A flat rotor turns on a port face and connects different ports in turn. Your part seals every port from its neighbours.

It lies in grooves in the port face. From the centre, ring grooves run at radius 12.5–15, 31–34 and 40–43 mm, joined by grooves 2.4 mm wide at every 45° from 0°. Two places have no land. Between 180° and 225° one port spans both rings of ports, from radius 15 to 40. At 247.5° a neck 10 wide joins a port to the centre opening. Lips 3.7 high bound the grooves, except at radius 43, which is open.

A hard slip strip, 2 mm thick, lies on top of your part. The rotor's face is 4.6 mm above the groove floor, and a spring presses it down with 520 N. While brine is drawn, water pressure brings this load to 2.1 kN. Expect 8.6 bar between neighbouring ports, tap water and brine, 4 to 49 °C, and one turn per regeneration. We build 60,000 a year.

The strip leaves 2.6 mm of height for the rubber. I make the seal 3.1 high, a squeeze of 0.5 or 16%, which suits a static rubber seal. The rotor rubs on the strip, so the rubber itself doesn't slide.

One web with all rings and spokes joined leaves no ends to leak. Compression moulding in EPDM suits it, and EPDM stands chlorinated water and brine.

A square section would need too much force over so long a line. I slope all flanks by 15 degrees, so the spokes narrow from 2.4 mm at the foot to 0.7 at the crest, and the two outer rings from 3 to 1.3. The crests yield first, at a soft 40 Shore A. The slope also leaves room to spread: a spoke's section is 4.9 mm² in a groove space of 6.2. Whether 520 N gives the full squeeze is to be tested. At 2.1 kN the squeeze goes beyond 16%, at most until the rubber fills the spokes' grooves at a height of 4.9 / 2.4 = 2.0 mm, a squeeze of 34%. The strip's top is then at 4.0, still 0.3 above the lips, so the rotor stays clear of them. The test must cover this load too.

The model, in CadQuery:

```python
"""Rotor seal."""

import math
import cadquery as cq

DRAFT = 15
SEAL_T = 3.1
RING_R, RIM_RING_R, SEAL_R, SPOKE, SEAL_LIP = (16, 30), (35, 39), 43, 2.4, 1
RISER_R = 11.5
NECK = 8
CELLS = [202.5 - 45 * i for i in range(8)]
OUTLET = 0
RISER = 7

LEAN = SEAL_T * math.tan(math.radians(DRAFT))


def section(plane, a, b, lean=LEAN, offset=0):
    """A wall's section from a to b at the foot, each side leaning inward by lean at the top."""
    return (
        cq.Workplane(plane)
        .workplane(offset=offset)
        .polyline([(a, 0), (b, 0), (b - lean, SEAL_T), (a + lean, SEAL_T)])
        .close()
    )


def ring(r0, r1, angle=360):
    """A drafted ring about z, or an arc of one."""
    return section("XZ", r0, r1).revolve(angle, (0, 0, 0), (0, 1, 0))


# Walls round the riser's opening, between the two rings of cells, and at the rim
hub_r = (RISER_R + SEAL_LIP, RING_R[0] - SEAL_LIP)
rim_r = (RIM_RING_R[1] + SEAL_LIP, SEAL_R)
hub = ring(*hub_r)
rim = ring(*rim_r)

# The outlet cell runs through both rings, so the middle wall stops at its spokes
middle = ring(RING_R[1] + SEAL_LIP, RIM_RING_R[0] - SEAL_LIP, 315).rotate(
    (0, 0, 0), (0, 0, 1), CELLS[OUTLET] + 22.5
)

seal = hub.union(middle).union(rim)

# Spokes between neighbouring cells
spoke_start, spoke_end = sum(hub_r) / 2, sum(rim_r) / 2
spoke = section("YZ", -SPOKE / 2, SPOKE / 2, offset=spoke_start).extrude(spoke_end - spoke_start)
for angle in CELLS:
    seal = seal.union(spoke.rotate((0, 0, 0), (0, 0, 1), angle + 22.5))

# Neck that joins the riser's cell to the round opening at the middle
neck_half = NECK / 2 + SEAL_LIP
neck = (
    section("YZ", -neck_half, neck_half, lean=-LEAN)
    .extrude(RING_R[0] + 2)
    .rotate((0, 0, 0), (0, 0, 1), CELLS[RISER])
)
seal = seal.cut(neck)

result = seal
```
